- Driven wheel for a toy car used on smooth classroom floors and outdoors in the sun.
- The axle runs 30 mm above the floor.
- Measured from the car's centreline: middle of the tread at 33.5 mm; axle end at 34 mm; the hub must end at 28 mm, where the left one limits the axle's end play.
- The axle is 2.5 mm steel, knurled at the end. The wheel must stay on without a loose fastener, and the axle's end must not be exposed.
- The body's sides reach out to 31 mm close to the wheel's edge, so the rim stays outside that.
- Load under 1 N per wheel; torque up to 0.025 N·m if a child twists it.
- Two per car, 40,000 a year.

One polypropylene moulding does for tread, spokes and hub, and the tough plastic tolerates being pressed over a knurl. The grade must be UV-stabilised: plain polypropylene turns brittle in the sun, and the hub, which the press keeps in tension, could then crack. The mould opens along the axle, so it needs no slides.

The 2.45 mm bore gives 0.05 mm of press. It is blind and 6 mm deep, so the axle's end sets the wheel's position and stays covered, under a 1.4 mm dome. With all 0.025 N·m on one wheel, the bore sees 20 N over about 42 mm², or 0.5 MPa.

The wheel is 60 mm across. Its tread is 3.8 mm wide, which puts the inner face at 31.6 mm, outside the body. The tread is crowned by 0.9 mm, so it touches the floor near its middle. Four flat spokes, 6.5 by 2 mm, join rim and centre disc. The 6.5 mm hub reaches inwards to 28 mm.

The part in FreeCAD (millimetres):

```python
"""Rear wheel, about z. The middle of the tread is at z = 0, 33.5 mm from the car's centreline; +z points away from the car."""

import math
import FreeCAD as App
import Part
from FreeCAD import Vector

DRAFT = 1
REAR_R, REAR_WINDOW_R, REAR_DISC_R = 30, 21.5, 10.5
WHEEL_Y = 33.5  # middle of the tread
TREAD_W, TREAD_DEPTH, TREAD_CROWN = 3.8, 3.5, 0.9
SPOKES, SPOKE_W, SPOKE_T = 4, 6.5, 2
DISC_T = 2.6
DOME_R, DOME_H = 5.5, 1.4
HUB_D = 6.5
HUB_Y = 28
AXLE_D, AXLE_L = 2.5, 68
HUB_BORE = AXLE_D - 0.05
LEAD_IN = 0.3


def lean(height, angle=DRAFT):
    """How far a drafted wall moves over a height."""
    return height * math.tan(math.radians(angle))


def polyline(*points):
    return Part.makePolygon([Vector(x, 0, z) for x, z in points])


def arc(*points):
    return Part.Arc(*[Vector(x, 0, z) for x, z in points]).toShape()


def flip(point):
    """The same point on the other side of the tread's middle."""
    return point[0], -point[1]


radius = REAR_R
window_r = REAR_WINDOW_R
disc_r = REAR_DISC_R
hub_y = HUB_Y

half, web, bead = TREAD_W / 2, SPOKE_T / 2, radius - TREAD_DEPTH
hub, floor = hub_y - WHEEL_Y, AXLE_L / 2 - WHEEL_Y
disc = DISC_T - web

# Rounding between the bead's slope and the tread's side
fillet_r = 0.7
slope = math.atan2(half - web, 0.8)
setback = fillet_r * math.tan(slope / 2)
bead_start = (bead - setback * math.cos(slope), half - setback * math.sin(slope))
bead_mid = (bead + setback - fillet_r * math.sin(slope / 2), half - fillet_r + fillet_r * math.cos(slope / 2))
bead_end = (bead + setback, half)

# Rounding between the tread's side and its crown
crown_r = (half**2 + TREAD_CROWN**2) / (2 * TREAD_CROWN)
crown_x = radius - crown_r
side_z = half - fillet_r
side_x = crown_x + math.sqrt((crown_r - fillet_r)**2 - side_z**2)
angle = math.atan2(side_z, side_x - crown_x)
middle = (angle + math.pi / 2) / 2
side_start = (side_x, half)
side_mid = (side_x + fillet_r * math.cos(middle), side_z + fillet_r * math.sin(middle))
side_end = (crown_x + crown_r * math.cos(angle), crown_r * math.sin(angle))

# The dome is level at the axis
dome_top = disc + DOME_H
sphere_r = (DOME_R**2 + DOME_H**2) / (2 * DOME_H)
dome_angle = math.asin(DOME_R / sphere_r) / 2
dome_mid = (sphere_r * math.sin(dome_angle), dome_top - sphere_r + sphere_r * math.cos(dome_angle))

section = Part.Wire([
    polyline((DOME_R, disc), (disc_r - 0.6, disc), (disc_r - 0.2, web), (bead - 0.8, web), bead_start),
    arc(bead_start, bead_mid, bead_end),
    polyline(bead_end, side_start),
    arc(side_start, side_mid, side_end),
    arc(side_end, (radius, 0), flip(side_end)),
    arc(flip(side_end), flip(side_mid), flip(side_start)),
    polyline(flip(side_start), flip(bead_end)),
    arc(flip(bead_end), flip(bead_mid), flip(bead_start)),
    polyline(flip(bead_start), (bead - 0.8, -web), (HUB_D / 2 + lean(-hub), -web), (HUB_D / 2, hub),
             (HUB_BORE / 2 + LEAD_IN, hub), (HUB_BORE / 2, hub + LEAD_IN), (HUB_BORE / 2, floor), (0, floor), (0, dome_top)),
    arc((0, dome_top), dome_mid, (DOME_R, disc)),
])
wheel = Part.Face(section).revolve(Vector(0, 0, 0), Vector(0, 0, 1), 360)

# Windows between the spokes
windows = Part.makeCylinder(window_r, 2 * half, Vector(0, 0, -half))
windows = windows.cut(Part.makeCylinder(disc_r, 2 * half, Vector(0, 0, -half)))
spoke = Part.makeBox(radius, SPOKE_W, 2 * half, Vector(0, -SPOKE_W / 2, -half))
for i in range(SPOKES):
    windows = windows.cut(spoke.rotated(Vector(0, 0, 0), Vector(0, 0, 1), i * 360 / SPOKES))

result = wheel.cut(windows)
Part.show(result)
```
